Two driven wheels move a 3.5 kg household robot over hard floors, rugs and door sills of 18 mm, and 100,000 tyres a year are needed for them. Each sits on an ABS rim 53 mm in diameter and 16 mm wide, carries 9 N in normal running and up to 17 N on a sill, and passes on as much as 0.5 N m. The running surface must lie 35 mm from the axle; measured from the rim's middle plane, there is room for 9 mm on either side, and the tyre must neither creep on the rim nor mark floors.

At 0.5 N m the tyre pulls with 14 N at its edge, so it must not slip on its rim. TPE moulded straight over the wheel bonds along the whole 53 mm seat and needs no fitting. It must be a non-marking grade made to bond to ABS, as common grades peel off it.

The tread has two rows of 20 blocks, parted by grooves 1.5 mm deep that can hook the edge of a sill. The rows are staggered by half a pitch, and a plain rib 2.4 mm wide runs between them, so the wheel rolls evenly on hard floors.

A solid ring 8.5 mm thick would be stiff under only 9 N. Wedge-shaped voids therefore run in from both sides under the blocks and leave a 3 mm web in the middle, and shallow chevrons lie between them. The tool parts at mid-width, and each half forms one row with its voids, without slides.

The model, in FreeCAD:

```python
"""Tyre."""

import math

import FreeCAD as App
import Part
from FreeCAD import Vector

DRAFT = 0.6
TYRE_D = 70
TYRE_W = 16
TYRE_BORE = 53
TREAD_BLOCKS = 20
TREAD_RIB = 2.4
ARM_RISE = 14


def poly(points, z, inset=0, corner=0):
    """Closed wire at z through the counterclockwise points, moved inward by the inset."""
    points = [Vector(x, y, z) for x, y in points]
    ends, arcs = [], []
    for i, point in enumerate(points):
        before = (point - points[i - 1]).normalize()
        after = (points[(i + 1) % len(points)] - point).normalize()
        n1, n2 = Vector(-before.y, before.x, 0), Vector(-after.y, after.x, 0)
        inward = (n1 + n2) * (1 / (1 + n1.dot(n2)))
        if corner:
            center, radius = point + inward * corner, corner - inset
            start, end = center - n1 * radius, center - n2 * radius
            middle = center - (n1 + n2).normalize() * radius
            arcs.append(Part.Arc(start, middle, end).toShape())
        else:
            start = end = point + inward * inset
        ends.append((start, end))
    edges = []
    for i in range(len(points)):
        if corner:
            edges.append(arcs[i])
        edges.append(Part.LineSegment(ends[i][1], ends[(i + 1) % len(points)][0]).toShape())
    return Part.Wire(edges)


def turned(solid, *angles):
    return [solid.rotated(Vector(0, 0, 0), Vector(0, 0, 1), a) for a in angles]


def prism(points, z0, z1, draft=DRAFT, corner=0):
    """Solid from the points at z0 to z1, narrowing toward z1 by the draft."""
    inset = abs(z1 - z0) * math.tan(math.radians(draft))
    return Part.makeLoft([poly(points, z0, 0, corner), poly(points, z1, inset, corner)], True, True)


half, step = TYRE_W / 2, 360 / TREAD_BLOCKS
groove = [(TYRE_D / 2 - 1.5, -1), (TYRE_D / 2 + 1, -1.6), (TYRE_D / 2 + 1, 1.6), (TYRE_D / 2 - 1.5, 1)]
wedge = [(TYRE_D / 2 - 5 + x, y) for x, y in [(-1, -1.9), (1.5, 0), (-1, 1.9)]]  # these voids let the tread give
chevron = [
    (TYRE_D / 2 - 4 + x, y)
    for x, y in [(-1.2, -2.2), (-0.3, -2.2), (0.7, 0), (-0.3, 2.2), (-1.2, 2.2), (-0.3, 0)]
]

# ring, widest at mid-width both outside and in the bore
slope = half * math.tan(math.radians(DRAFT))
outer, inner = TYRE_D / 2, TYRE_BORE / 2
section = Part.makePolygon([
    Vector(inner, 0, 0),
    Vector(inner - slope, 0, -half),
    Vector(outer - slope, 0, -half),
    Vector(outer, 0, 0),
    Vector(outer - slope, 0, half),
    Vector(inner - slope, 0, half),
    Vector(inner, 0, 0),
])
ring = Part.Face(section).revolve(Vector(0, 0, 0), Vector(0, 0, 1), 360)

pockets = []
for side, start in ((1, 0), (-1, step / 2)):
    angles = [start + k * step + step / 4 + 90 + ARM_RISE for k in range(TREAD_BLOCKS)]
    pockets += turned(prism(groove, side * TREAD_RIB / 2, side * half, -DRAFT), *angles)
    pockets += turned(prism(wedge, side * half, side * 1.5, corner=0.4), *[a + step / 2 for a in angles])
    pockets += turned(prism(chevron, side * half, side * (half - 2)), *angles)

result = ring.cut(pockets)
Part.show(result)
```
